Make a yellow shield that covers one side of a grey toy robot's right forearm and closes the hollow back of its hand. Measure y along the forearm's axis from the shoulder end, and z outward on the shield's side.

- The forearm tapers from 8.5 mm radius at y 22.3 to 7.6 mm at y 35. Behind it is the elbow, a ball of 8 mm radius at y 12, which the shield should flare over.
- The wrist, between forearm and hand, is 7.6 mm across.
- The back of the hand starts at y 36.4. It is 15.2 mm wide at z 0, rises to z 5.4 with sides leaning 4°, and ends at y 49.8. Lamp wires lie in its hollow, whose mouth is 12 mm wide and runs from y 38.1 to 48.1. The thumb and fingers, 5 mm thick and centred on z 0, leave its sides and end beyond y 41.
- The shield goes on over the closed arm with its hand in place, and must hold a 90 N pull.
- The colour can't wear off.
- One per toy, 200,000 a year.

Going on over a closed arm means going on sideways, so the shield may wrap no more than half of the forearm. Its rim stops 0.6 mm above the axis. The same limit lets it leave a two-part mould without a slide.

It is yellow ABS, pigmented through, with a 1.6 mm wall, and it is cemented on. The inside follows the forearm's taper with 0.04 mm for the bond. Even if only 150 mm² of it takes, a 90 N pull gives 90/150 = 0.6 MPa.

Toward the elbow the inside widens to 11.8 mm radius at y 7, well clear of the 8 mm ball, and the rim rises to a point. That makes the flare. At the other end a plate with a 1.6 mm roof fits over the back of the hand to shut the wires in. It is open toward the fingers, so the hand's length needn't match exactly. Beside the hand the rim rises to z 2.7, 0.2 mm above the thumb and fingers. A round relief clears the wrist between the two.

The plate ends at y 49.3 at z 0 and, as it leans 4°, at y 48.9 under its roof. The hollow ends at y 48.1, so the plate laps 0.8 mm over the hand's end wall. A plate 1 mm shorter would leave a slit of 0.16 mm.

The part in CadQuery (millimetres):

```python
"""Right guard."""

import math
import cadquery as cq

THIN = 1.6
GLUE = 0.04  # bond line under armour
WRIST_D = 7.6
PALM_HALF = 7.6
PALM_START = 36.4
PALM_END = 49.8
PALM_BACK = 5.4
GUARD = [(7, 11.8), (22.3, 8.5 + GLUE), (35, 7.6 + GLUE)]  # its inside: along, radius


def tan(degrees):
    return math.tan(math.radians(degrees))


def inset(points, by):
    """An anticlockwise polygon with each edge moved inward."""
    points, moved = [cq.Vector(x, y) for x, y in points], []
    for k, here in enumerate(points):
        after = points[(k + 1) % len(points)]
        a, b = (here - points[k - 1]).normalized(), (after - here).normalized()
        corner = here + (b - a) * (by / a.cross(b).z)
        moved.append((corner.x, corner.y))
    return moved


def prism(points, height, draft):
    """A polygon drawn up from z = 0; it narrows by the draft on the way."""
    return (
        cq.Workplane("XY")
        .polyline(points).close()
        .workplane(offset=height)
        .polyline(inset(points, height * tan(draft))).close()
        .loft(ruled=True)
    )


def block(x0, x1, y0, y1, height, draft, r):
    """A rectangle with corners of radius r, drawn up from z = 0; it narrows by the draft on the way."""
    less = height * tan(draft)
    bottom = cq.Sketch().rect(x1 - x0, y1 - y0).vertices().fillet(r).reset()
    top = cq.Sketch().rect(x1 - x0 - 2 * less, y1 - y0 - 2 * less).vertices().fillet(r - less).reset()
    return (
        cq.Workplane("XY", origin=((x0 + x1) / 2, (y0 + y1) / 2, 0))
        .placeSketch(bottom, top.moved(cq.Location(cq.Vector(0, 0, height))))
        .loft(ruled=True)
    )


def hand_back(wider=0, longer=0):
    return block(-PALM_HALF - wider, PALM_HALF + wider, PALM_START - wider, PALM_END + longer, PALM_BACK + wider, 4, 3.4)


GUARD_EDGE = [(GUARD[0][0], 13.8), (12.6, 6.6), (21.6, 0.6), (39.6, 0.6), (41, 2.7), (60, 2.7)]  # its rim seen from the side: along, and out from the forearm's axis


def under_guard():
    outline = [(-30, GUARD_EDGE[0][1]), (-30, -30), (90, -30), (90, GUARD_EDGE[-1][1]), *GUARD_EDGE[::-1]]
    return cq.Workplane("YZ").polyline(outline).close().extrude(40, both=True)


def guard_cone(out):
    """The inside of the guard, grown by so much."""
    end = GUARD[-1][0] + 0.3 + out
    profile = [(GUARD[0][0], 0)] + [(y, -r - out) for y, r in GUARD[:-1]] + [(end, -GUARD[-1][1] - out), (end + 0.3, 0)]
    return cq.Workplane("YZ").polyline(profile).close().revolve(360, (0, 0, 0), (1, 0, 0))


def make_right_guard():
    """In the hand's frame: a flared shield on the forearm, and the plate on the back of the hand."""
    half = PALM_HALF + 2
    plate = prism(
        [
            (-half + 2, PALM_START - 1),
            (half - 2, PALM_START - 1),
            (half, PALM_START + 2),
            (half, PALM_END - 4),
            (half - 0.6, PALM_END - 0.5),
            (-half + 0.6, PALM_END - 0.5),
            (-half, PALM_END - 4),
            (-half, PALM_START + 2),
        ],
        PALM_BACK + THIN,
        4,
    )  # it laps over the hand's end wall
    wrist = cq.Workplane("XZ", origin=(0, PALM_START - 3, 0)).circle(WRIST_D / 2 + 0.3).extrude(-4)
    return (
        guard_cone(THIN)
        .union(plate)
        .cut(guard_cone(0))
        .cut(hand_back(GLUE, 6))
        .cut(under_guard())
        .cut(wrist)
    )


result = make_right_guard()
```
